Behind the propeller of a drone's thruster, the hub ends bluntly and would leave a wake. A fixed fairing should close it smoothly. It stands on three seats of the surrounding duct, at radius 29.6 mm and 120 degrees apart, each with a pilot for an ST2.2 x 6.5 screw; the seats' plane is the datum. The propeller's hub, 32.4 mm across, turns up to 1 mm below that plane. Its screw heads and the shaft's end reach 1.2 mm above it, within a radius of 10.5 mm. The stream runs at up to 2.7 m/s, in either direction, through a duct 65.6 mm wide. The fairing floods, must not hold air and goes down to 100 m in the sea. It is taken off to change a propeller. Yearly need: 36,000.

Everything here can draw along one axis, so the cone is a simple two-part moulding in PBT-GF30, without slides. It starts 32.8 mm across, just wider than the hub, and closes over 33.5 mm to a point.

The inside is hollow with a 1.8 mm wall, and open toward the propeller, which clears the turning screw heads and shaft end. It floods, so depth puts no load on the wall, and a 2 mm hole in the tip lets air out.

Three vanes run out to the seats. They are 1.8 mm thick at their upper edge and, with their draft, 2.1 mm at the seats' plane, and block about 3 x 2.1 x 11 = 69 mm2 of a 2,500 mm2 passage, some 3%. They are about 7 mm high at the cone and 4 mm near their feet, since bending grows toward the cone. Each ends in a round foot 2 mm high with a 2.4 mm hole, so the 6.5 mm screw keeps 4.5 mm in the duct.

CAD program (CadQuery, mm):

```python
"""Tail cone. The seats' plane lies at z = 14, and the tip points to +z."""

import math
import cadquery as cq

POD_WALL = 1.8
CONE_LINE = [(16.4, 14), (15.3, 24), (11.4, 34), (5.6, 42), (0, 47.5)]
CONE_Z = CONE_LINE[0][1]
BETWEEN_STRUTS = (60, 180, 300)
POD_VENT = 2
CONE_SCREW_R = 29.6
CONE_FOOT = 2


def slope(degrees):
    return math.tan(math.radians(degrees))


def polar(radius, degrees, z=0):
    return (radius * math.cos(math.radians(degrees)), radius * math.sin(math.radians(degrees)), z)


def peg(d, tip, root, at=(0, 0, 0), draft=0.6):
    """A round post or hole along z: d across at its tip, and wider by the draft at its root."""
    root_r = d / 2 + abs(root - tip) * slope(draft)
    return (
        cq.Workplane("XZ")
        .polyline([(0, tip), (d / 2, tip), (root_r, root), (0, root)])
        .close()
        .revolve(360, (0, 0, 0), (0, 1, 0))
        .translate(at)
    )


def ogive(line, depth=0.0):
    """The cone as a solid, or the room inside it; its wide end leans in by the draft."""
    points = [cq.Vector(r, z) for r, z in line]
    if depth:
        ways = [(points[min(k + 1, len(line) - 1)] - points[max(k - 1, 0)]).normalized() for k in range(len(line))]
        points = [p + cq.Vector(-t.y, t.x) * depth for p, t in zip(points, ways)]
        points[0] = cq.Vector(line[0][0] - depth, line[0][1] - 1)
        points[-1] = cq.Vector(0, line[-1][1] - depth * 1.3)
    end = points[-1] - points[-2] + cq.Vector(-1, 0)
    return (
        cq.Workplane("XZ")
        .moveTo(0, points[0].y)
        .lineTo(points[0].x, points[0].y)
        .spline(
            [(p.x, p.y) for p in points[1:]],
            tangents=[(-slope(1.2), 1), (end.x, end.y)],
            includeCurrent=True,
        )
        .close()
        .revolve(360, (0, 0, 0), (0, 1, 0))
    )


def cone_vane():
    """A drafted rib along +x, with a sloping top."""
    w, h, height = 14.5, 1.8, 8
    grow = height * slope(1)
    rib = (
        cq.Workplane("XY", origin=(20.2, 0, CONE_Z))
        .rect(w + 2 * grow, h + 2 * grow)
        .workplane(offset=height)
        .rect(w, h)
        .loft(ruled=True)
    )
    side = (
        cq.Workplane("XZ")
        .polyline([(12, CONE_Z - 1), (28, CONE_Z - 1), (28, CONE_Z + 4), (12, CONE_Z + 8)])
        .close()
        .extrude(3, both=True)
    )
    return rib.intersect(side)


def cone_lump():
    cone = ogive(CONE_LINE)
    vane = cone_vane()
    for a in BETWEEN_STRUTS:  # three vanes, each with a foot
        at = polar(CONE_SCREW_R, a)
        cone = (
            cone.union(vane.rotate((0, 0, 0), (0, 0, 1), a))
            .union(peg(5.5, CONE_Z + CONE_FOOT, CONE_Z, at))
            .cut(peg(2.4, CONE_Z - 1, CONE_Z + CONE_FOOT + 1, at))
        )
    return cone


def cone_room():
    return ogive(CONE_LINE, POD_WALL).union(peg(POD_VENT, CONE_LINE[-1][1] + 1, CONE_LINE[-2][1] - 5))


result = cone_lump().cut(cone_room())
```
